Skeleton of a robotic palm: five drive units bolt to it, and it stands on the wrist. From the wrist axis, x points to the thumb and y to the hand's back; z = 2 is the wrist plate's seat.

- Wrist: recess 41.1 mm across, 1 deep; four M3 screws at radius 15, at 200, 235, 305 and 340 degrees.
- Four finger feet, 8 wide, flat at y = -10.7, fanned at ±2 and ±6 degrees about x = 0, z = -192. Each has M2 screws 251.5 and 257.5 from there, 1.2 toward -x, in 3.2 mm sleeves 0.9 proud.
- Thumb foot at y = -14.7: same screws and sleeves at x = 8 and -3, z = 13.8.
- M2 board posts behind, at (±17.1, 51.5) and (±15.9, 35) in x, z.
- Cover in front, M2 screws: (±18, 63.7), in 7.6 mm wide bosses that run up to the cover's roof and reach in to y = -13.7, and (-11.6, 22.3), driven from behind into the cover. Its roof is 261.2 from the centre of the fingers' fan.

Worst loads: 19 N on all four fingertips, at z = 168; 275 N on each thumb sleeve. 150 a year.

All the feet face the same way, so one plate can carry them, with every seat and its holes cut from the back in one set-up. I mill it from 7075-T6.

The plate is 4.5 mm thick, and the finger seats are sunk 0.5 mm. It has a window 21 mm wide, with a 10 mm leg on each side. In the legs, 4 x 19 N x 133 mm = 10.1 Nm, on 16 mm of width beside the post holes, gives about 187 MPa. 7075-T6 stands more than twice that.

The thumb's pocket cuts right through the plate lower down. Beside it stands a strip 11 mm wide and 4.5 mm thick, with an M3 hole in it. If that strip alone carried 76 N x 158 mm = 12 Nm, without the heel's help, it would see about 340 MPa. 7075-T6 yields near 500 MPa, so it holds, but by 1.5 and not by two.

The thumb's foot lies deeper, so a 3.5 mm heel stands out in front of it. In each pair, one sleeve has a round seat and the other a slot 0.2 mm longer than wide, so the spacing may vary. Counterbores leave 2 mm between seat and screw head, but the sleeve seats take 1 mm of that, so the metal under most of each head is 1 mm thick. A screw drawn up to 1.6 kN shears it at about 160 MPa, half of what 7075-T6 stands. The foot's front corners follow a radius of 20.5 mm and seat against the rim of the wrist's recess.

CAD program (build123d, mm):

```python
"""Chassis. The plate that carries the five worm units of the palm, with its foot on the wrist."""

import math
from build123d import *

SLOT_PLAY = 0.1  # the second of two locating pins sits in a slot, and may stray so far each way
PLATE_SCREW_R, PLATE_SCREW_ANGLES, WRIST_TAP_L = 15, (200, 235, 305, 340), 8.5
BLOCK_W = 8
FOOT_FRONT = -4.5
FOOT_ENDS = {"finger": -23, "thumb": -29, "swivel": -28}
MOUNT_X, MOUNT_HOLES = -1.2, {"finger": (-14.5, -20.5), "swivel": (-14.5, -25.5)}
SLEEVE_D = 3.2
SLEEVE_PROUD = 0.9
SIDES = {"finger": 1, "thumb": -1, "swivel": -1}  # the sign that MOUNT_X takes in each kind of unit
KNUCKLE_Y = -6.2
KNUCKLE_H = 80
FAN_R = 272
FINGERS = {"little": (-6, "Short"), "ring": (-2, "Medium"), "middle": (2, "Long"), "index": (6, "Medium")}  # fan angle, tip
SWIVEL_AT = (22.5, -10.2, 15)
PALM_SCREWS = [(-18, 63.7), (18, 63.7)]
HEEL_SCREW = (-11.6, 22.3)  # a driver reaches it between the board and the swivel's motor
SEAT_Y = KNUCKLE_Y + FOOT_FRONT
CHASSIS_FRONT, CHASSIS_BACK, CHASSIS_HEEL, CHASSIS_TOP = SEAT_Y - 4, SEAT_Y + 0.5, -18.2, -11.2
CHASSIS_FOOT_R, CHASSIS_FOOT_W, CHASSIS_FOOT, CHASSIS_FOOT_BACK = 20.5, 34.6, (2, 8), -1.5
POSTS = [(-17.1, 51.5), (17.1, 51.5), (-15.9, 35), (15.9, 35)]


def polar(r, angle):
    return r * math.cos(math.radians(angle)), r * math.sin(math.radians(angle))


def outline(*corners):
    """A polygon; a corner (u, v, r) is rounded with the radius r."""
    with BuildSketch() as sketch:
        with BuildLine():
            Polyline(*[c[:2] for c in corners], close=True)
        make_face()
        for c in corners:
            if len(c) == 3:
                fillet(sketch.vertices().sort_by_distance((c[0], c[1], 0))[0], c[2])
    return sketch.sketch


def box(u0, u1, v0, v1, r=0):
    return outline(*[(u, v, r) if r else (u, v) for u, v in ((u0, v0), (u1, v0), (u1, v1), (u0, v1))])


def discs(d, *centres):
    with BuildSketch() as sketch:
        with Locations(*(centres or [(0, 0)])):
            Circle(d / 2)
    return sketch.sketch


def slot_ends(first, second):
    """The two centres of the slot round the second of two locating pins; they lie in line with the first."""
    along = (Vector(second) - Vector(first)).normalized() * SLOT_PLAY
    return [(end.X, end.Y) for end in (Vector(second) - along, Vector(second) + along)]


def locating_slot(width, first, second):
    with BuildSketch() as sketch:
        SlotCenterPoint(second, slot_ends(first, second)[1], width)
    return sketch.sketch


def side(x):
    """Sketch plane for (y, z) outlines; it extrudes toward +x."""
    return Plane.YZ.offset(x)


def front(y):
    """Sketch plane for (x, z) outlines; it extrudes toward -y."""
    return Plane.XZ.offset(-y)


def level(z):
    return Plane.XY.offset(z)


def prism(sketch, plane, start, end):
    """The sketch drawn out between two side, front or level planes."""
    with BuildPart() as part:
        extrude(plane(start) * sketch, end - start, dir={side: (1, 0, 0), front: (0, 1, 0), level: (0, 0, 1)}[plane])
    return part.part


def turned(*corners):
    """A body of revolution about z from its (radius, z) corners."""
    with BuildPart() as part:
        revolve(Plane.XZ * outline(*corners), Axis.Z)
    return part.part


SWIVEL = Pos(SWIVEL_AT) * Rot(0, 90, 0)  # the swivel is the thumb's drive unit on this plate; this is its place in the hand


def fan(angle):
    """A finger's worm unit, in the hand."""
    return Pos(0, KNUCKLE_Y, KNUCKLE_H - FAN_R) * Rot(0, angle, 0) * Pos(0, 0, FAN_R)


def below_knuckles(height):
    """All of the hand, seen from the front, that lies under an arc at this height from the knuckle line."""
    return discs(2 * (FAN_R + height), (0, KNUCKLE_H - FAN_R))


def tapped_hole(d, pitch, depth):
    """A blind thread from z = 0 downward, drilled two pitches deeper."""
    core, end = (d - pitch) / 2, -depth - 2 * pitch
    return turned((0, 0), (d / 2, 0), (d / 2, -depth), (core, -depth), (core, end), (0, end - 0.6 * core))


PLATE_SCREWS = [polar(PLATE_SCREW_R, a) for a in PLATE_SCREW_ANGLES]


def mount_holes(kind):
    """The x and z of the two screws in a block's foot."""
    return [(SIDES[kind] * MOUNT_X, z) for z in MOUNT_HOLES[kind]]


def in_hand(frame, x, y, z):
    """The x and height of a point of a worm unit."""
    p = (frame * Pos(x, y, z)).position
    return p.X, p.Z


FINGER_MOUNTS = [in_hand(fan(angle), x, 0, z) for angle, _ in FINGERS.values() for x, z in mount_holes("finger")]
SWIVEL_MOUNTS = [in_hand(SWIVEL, x, 0, z) for x, z in mount_holes("swivel")]
SWIVEL_SEAT, CHASSIS_EDGE = SWIVEL_AT[1] + FOOT_FRONT, SWIVEL_AT[0] + CHASSIS_TOP
MOUNT_GRIP, SLEEVE_ROOM, BOSS_D, BOSS_SINK, FOOT_TRIM = 2, SLEEVE_PROUD + 0.1, 7.6, 1, 9


def chassis_outline():
    (low, high), half = CHASSIS_FOOT, CHASSIS_FOOT_W / 2
    with BuildSketch() as sketch:
        add(outline((-half, low), (half, low), (half, high), (CHASSIS_EDGE, high, 2.1), (CHASSIS_EDGE, 25, 4), (20.5, 31, 4), (20.5, 48, 6), (29, 55, 3), (29.6, 80),
                    (-31, 80), (-30.4, 55, 3), (-20.5, 47, 6), (-20.5, 20, 6), (-half, 12, 6)))
        add(below_knuckles(CHASSIS_TOP), mode=Mode.INTERSECT)
        add(box(-10.5, 10.5, 31, 52, 4), mode=Mode.SUBTRACT)
    return sketch.sketch


def chassis_foot():
    return box(-CHASSIS_FOOT_W / 2, CHASSIS_FOOT_W / 2, *CHASSIS_FOOT)


def chassis_heel():
    """The thicker part in front of the swivel's seat."""
    return outline((-8, CHASSIS_FOOT[0]), (CHASSIS_EDGE, CHASSIS_FOOT[0]), (CHASSIS_EDGE, 22), (-8, 22, 3))


def chassis_steps():
    """Outlines of the sunk faces: the seats of the fingers and of the swivel behind, and the reliefs for the cover in front."""
    ledge = [in_hand(fan(angle), x, 0, FOOT_ENDS["finger"] - 0.2) for angle, _ in FINGERS.values() for x in (-6, 6)]
    seats = outline((-40, ledge[0][1] - 1), *ledge, (40, ledge[-1][1] - 1), (40, 80), (-40, 80))
    swivel = box(SWIVEL_AT[0] + FOOT_ENDS["swivel"] - 0.8, 25, SWIVEL_AT[2] - 5.7, SWIVEL_AT[2] + BLOCK_W / 2 + 0.8, 2.1)
    bosses = [box(x - BOSS_D / 2 - 0.2, x + BOSS_D / 2 + 0.2, z - BOSS_D / 2 - 0.2, 80, 3.9) for x, z in PALM_SCREWS]
    corners = [box(-40, -24.5, 46, 80), box(23, 40, 46, 80)]
    return seats, swivel, bosses, corners


def by_unit(mounts):
    return zip(mounts[::2], mounts[1::2])


def sleeve_seats(mounts):
    """Each unit has a round seat for the sleeve nearer its joint, and a slot for the other."""
    with BuildSketch() as sketch:
        for first, second in by_unit(mounts):
            add(discs(SLEEVE_D, first))
            add(locating_slot(SLEEVE_D, first, second))
    return sketch.sketch


seats, swivel, bosses, corners = chassis_steps()
with BuildPart() as chassis:
    add(prism(chassis_outline(), front, CHASSIS_FRONT, CHASSIS_BACK))
    add(prism(chassis_foot(), front, CHASSIS_BACK, CHASSIS_FOOT_BACK))
    add(prism(chassis_heel(), front, CHASSIS_HEEL, CHASSIS_FRONT))
    add(prism(seats, front, SEAT_Y, 0), mode=Mode.SUBTRACT)
    add(prism(swivel, front, SWIVEL_SEAT, CHASSIS_BACK), mode=Mode.SUBTRACT)
    for relief in bosses:
        add(prism(relief, front, -20, CHASSIS_FRONT + BOSS_SINK), mode=Mode.SUBTRACT)
    for relief in corners:
        add(prism(relief, front, -20, SEAT_Y - MOUNT_GRIP), mode=Mode.SUBTRACT)
    with BuildSketch(level(0)):
        Rectangle(60, 60)
        Circle(CHASSIS_FOOT_R, mode=Mode.SUBTRACT)
    extrude(amount=FOOT_TRIM, mode=Mode.SUBTRACT)
    for mounts, seat in ((FINGER_MOUNTS, SEAT_Y), (SWIVEL_MOUNTS, SWIVEL_SEAT)):
        add(prism(discs(2.2, *mounts), front, -20, 0), mode=Mode.SUBTRACT)
        add(prism(sleeve_seats(mounts), front, seat - SLEEVE_ROOM, seat), mode=Mode.SUBTRACT)
        add(prism(discs(4.4, *mounts), front, -20, seat - MOUNT_GRIP), mode=Mode.SUBTRACT)
    add(prism(discs(2, *POSTS, *PALM_SCREWS), front, -20, 0), mode=Mode.SUBTRACT)
    add(prism(discs(2.4, HEEL_SCREW), front, -20, 0), mode=Mode.SUBTRACT)
    with Locations([Pos(*p, CHASSIS_FOOT[0]) * Rot(180, 0, 0) for p in PLATE_SCREWS]):
        add(tapped_hole(3, 0.5, WRIST_TAP_L), mode=Mode.SUBTRACT)

result = chassis.part
```
